- The running surface of a driven wheel on an indoor warehouse robot. It drives, brakes and steers the machine on dry concrete.
- It sits on a cast aluminium rim, 184 mm in diameter and 50 mm wide, knurled. The rim has two grooves, each 6 mm wide and 2 mm deep, centred 13 mm to either side of the rim's middle.
- Running diameter: 200 mm.
- Wheel load: up to 2.8 kN at steady speed. Drive torque: up to 130 N m.
- Speed up to 1.5 m/s, with many turns on the spot that scrub the tread sideways.
- It must not creep round the rim or walk off it.
- 1,600 are needed each year.

Rim and running diameter leave 8 mm of tread. I use polyurethane (TPU), which carries this load in a thin layer and wears well on concrete. It is moulded straight onto the primed rim, with the hub standing in the mould as an insert, so there is no separate fitting step.

At 130 N m the pull at the ground is 130/0.1 = 1.3 kN. It reaches the rim mainly at the contact patch, not all the way round. With a patch of roughly 20 × 50 = 1,000 mm², that is about 1.3 MPa of shear. A sound bond of polyurethane to primed aluminium holds several times as much, so it carries the drive, but it must be sound all round the rim. Sideways scrub is the harder case. The tread therefore fills both grooves, and the two rings lock it along the axle even if the bond weakens.

The tread is 200 mm across in the middle and 199 mm toward its edges. This slight crown brings the load onto the middle first, and 3 mm radii keep the edges from tearing when the wheel turns on the spot.

CAD program (CadQuery, mm):

```python
"""Tyre. Z runs along the axle from the robot's middle, so the rim's middle is at Z = 350."""

import cadquery as cq

WHEEL_R, WHEEL_W, WHEEL_Y, TREAD = 100, 50, 350, 8
RIM_GROOVE, RIM_GROOVE_Y = (6, 2), 13  # they lock the tyre on the rim

RIM_R, RIM_IN, RIM_OUT = WHEEL_R - TREAD, WHEEL_Y - WHEEL_W / 2, WHEEL_Y + WHEEL_W / 2
RIM_GROOVES = [(WHEEL_Y + way * RIM_GROOVE_Y - RIM_GROOVE[0] / 2, WHEEL_Y + way * RIM_GROOVE_Y + RIM_GROOVE[0] / 2) for way in (-1, 1)]
TYRE_CROWN = 0.5

tyre = (
    cq.Workplane("XZ")
    .polyline([(RIM_R, RIM_IN), (WHEEL_R - TYRE_CROWN, RIM_IN), (WHEEL_R, WHEEL_Y), (WHEEL_R - TYRE_CROWN, RIM_OUT), (RIM_R, RIM_OUT)])
    .close()
    .revolve(360, (0, 0), (0, 1))
    .faces("<Z or >Z")
    .edges(cq.selectors.RadiusNthSelector(-1))
    .fillet(3)
)
for z0, z1 in RIM_GROOVES:
    tyre = tyre.union(
        cq.Workplane("XY", origin=(0, 0, z0))
        .circle(RIM_R)
        .circle(RIM_R - RIM_GROOVE[1])
        .extrude(z1 - z0)
    )

result = tyre
```
